Design the high-voltage terminal of a small resin-cast transformer. It brings the outermost layer of the primary winding out through the resin.

Heights are from the outside of that winding. The wire's end joins the terminal's foot at 0. The resin round it narrows to a column 52 in diameter and ends at 101. At 106 a copper blade, 3 thick, seats on the terminal and is held by an M8 × 16 bolt, tightened to 15 N·m. The blade is pushed sideways with 15 N whenever the transformer is swung into place.

It carries 0.07 A at 7.2 kV to earth. The resin shrinks on it as it cures, and the set then works between −40 and 55 °C outdoors. We need 200 a year.

Current is no concern here; voltage, grip and a sound thread are. I turn a plain 20 mm bar of C360 brass, 106 long, so that it stands 5 proud of the resin and the blade seats on metal. That leaves 16 mm of resin round it in the column. The edge at the foot has a 3 mm radius, as a sharp corner at 7.2 kV would strain the resin.

The thread is M8, 16 deep, for a bolt that enters 13. Below it, from 20 to 32 under the seat, a groove 2 mm deep keys the terminal against being pulled out. Only the drill's point reaches its first half millimetre, so the neck is practically a solid 16. The groove's two outer edges have a 1 mm radius. Sharp ones would strain the resin as a sharp foot would, and it could crack from them as it shrinks and in the cold. The radius still leaves 1 mm of square flank to hold against a pull.

The groove doesn't stop twisting. Adhesion must: 15 N·m over the buried surface is only about 0.25 MPa. Tin plating keeps the joint with the blade clean and lets the winding's wire be soldered on.

CAD program (build123d, mm):

```python
"""Primary terminal. z = 0 is the transformer's mounting face; the brief's height 0 lies at z = 162, and the blade's seat at z = 268."""

import math
from functools import cache
from build123d import *

PITCH = {3: 0.5, 4: 0.7, 5: 0.8, 6: 1, 8: 1.25, 9.525: 25.4 / 16, 10: 1.5, 12: 1.75, 12.7: 25.4 / 13, 16: 1.5, 20: 1.5}
VT_TIP = 268
VT_COIL_Z = 110
VT_TERMINAL_GROOVE = (VT_TIP - 32, VT_TIP - 20)
VT_TERMINAL_R, VT_THREAD = 10, 16


def outline(points, plane=Plane.XY):
    """A closed sketch; a third number rounds that corner."""
    if sum(a[0] * b[1] - b[0] * a[1] for a, b in zip(points, points[1:] + points[:1])) < 0:
        points = points[::-1]
    corners = []
    for before, (x, y, *radius), after in zip(points[-1:] + points, points, points[1:] + points[:1]):
        p = Vector(x, y)
        a, b = ((Vector(*q[:2]) - p).normalized() for q in (before, after))
        if radius:
            r, half = radius[0], math.radians(a.get_angle(b)) / 2
            corners.append([p + a * (r / math.tan(half)), p + (a + b).normalized() * (r / math.sin(half) - r), p + b * (r / math.tan(half))])
        else:
            corners.append([p])
    edges = []
    for this, following in zip(corners, corners[1:] + corners[:1]):
        if len(this) == 3:
            edges.append(Edge.make_three_point_arc(*this))
        if (this[-1] - following[0]).length > 1e-6:
            edges.append(Edge.make_line(this[-1], following[0]))
    return plane * Face(Wire(edges))


def turned(profile, at=Location(), mode=Mode.ADD):
    """A body of revolution from (radius, height) corners."""
    revolve(at * outline(profile, Plane.XZ), Axis.Z.located(at), mode=mode)


def tapped_bore(d, mouth, end):
    """Corners of a blind tapped hole, from its mouth to the drill's point."""
    way, core = math.copysign(1, end - mouth), (d - PITCH[d]) / 2
    floor = end + way * 2 * PITCH[d]
    return [(d / 2, mouth), (d / 2, end), (core, end), (core, floor), (0, floor + way * 0.6 * core)]


def recess(r, root, start, end, *edge):
    """Corners of a square groove in a round face; a fifth number rounds its outer edges."""
    return [(r, start, *edge), (root, start), (root, end), (r, end, *edge)]


def primary_terminal_profile():
    r, foot = VT_TERMINAL_R, VT_COIL_Z + 52
    return [(0, foot), (r, foot, 3), *recess(r, r - 2, *VT_TERMINAL_GROOVE, 1), (r, VT_TIP), *tapped_bore(8, VT_TIP, VT_TIP - VT_THREAD)]


@cache
def make_primary_terminal():
    with BuildPart() as terminal:
        turned(primary_terminal_profile())
    return terminal.part


result = make_primary_terminal()
```
